We need a cover for the nut bar holes in our rinse-water valve. Each valve has a PTFE block with two of these holes in its front, and a 6 mm stainless bar is pressed into each. Acid fumes surround the valve, and the cover keeps them off the steel.

Taking depths from the block's front face:
- The mouth is 8.5 mm in diameter and 3 mm deep.
- From 2 to 3 mm deep it widens to a groove of 8.9 mm.
- Its flat floor has a 5.9 mm hole in the middle, where the bar sits. The bar's end is 3.5 mm deep.

The cover must finish level with the front face. It carries no pressure, but the machine shakes and PTFE creeps, and it must not drop out. Water in the block reaches 80 °C. The cover goes in by hand. We use 4,000 a year.

The hole is in PTFE, which relaxes round anything pressed into it, so a press fit alone could let go when the machine shakes. The plug's 8.6 mm body is a light press in the 8.5 mm mouth and closes it to fumes. Behind that, an 8.8 mm bead snaps into the groove and catches 0.15 mm per side behind the mouth's edge.

The tip narrows to 8.4 mm over 0.7 mm, so it enters freely and the bead is eased through by hand. At 3 mm long, the plug lands on the hole's floor just as its face comes level with the block.

PP resists the fumes, and 4,000 a year suit a small injection mould. The mould parts at the bead, the widest point, so it needs no side core. A cup shape keeps the face at 0.9 mm and the side at about the same, so the plug cools evenly, and its open end leaves the rim some give.

CAD program (build123d, mm):

```python
"""Front plug. A cup, closed at the face that shows (z = 0)."""

from build123d import *

PLAY = 0.1  # off the diameter of what slips or slides in a bore
GRIP = 0.1  # on the diameter of what is pressed into a bore
LEAD = 0.3  # width of the fine ring cut into the face
LINE_DEPTH = 0.15
PLUG_D = 8.5
PLUG_L = 3
PLUG_WALL = 0.9
PLUG_RING = 4
PLUG_BEAD_D, BEAD_L, BEAD_LEAD = 8.8, 1, 0.7
DOWN = (Align.CENTER, Align.CENTER, Align.MAX)


def half_section(*points):
    """What is revolved about z: points are (diameter, z) or (diameter, z, corner radius)."""
    with BuildSketch(Plane.XZ) as half:
        Polygon(*[(p[0] / 2, p[1]) for p in points], align=None)
        for d, z, radius in (p for p in points if len(p) == 3):
            fillet(half.vertices().sort_by_distance((d / 2, z, 0))[0], radius)
    return half.sketch


with BuildPart() as plug:
    revolve(half_section((0, 0), (PLUG_D + GRIP, 0), (PLUG_D + GRIP, BEAD_L - PLUG_L), (PLUG_BEAD_D, BEAD_L - PLUG_L),
                         (PLUG_BEAD_D, BEAD_LEAD - PLUG_L), (PLUG_D - PLAY, -PLUG_L), (0, -PLUG_L)))
    with Locations((0, 0, -PLUG_WALL)):
        Cylinder(PLUG_D / 2 - PLUG_WALL, PLUG_L, align=DOWN, mode=Mode.SUBTRACT)
    with BuildSketch():
        Circle(PLUG_RING / 2)
        Circle(PLUG_RING / 2 - LEAD, mode=Mode.SUBTRACT)
    extrude(amount=-LINE_DEPTH, mode=Mode.SUBTRACT)

result = plug.part
```
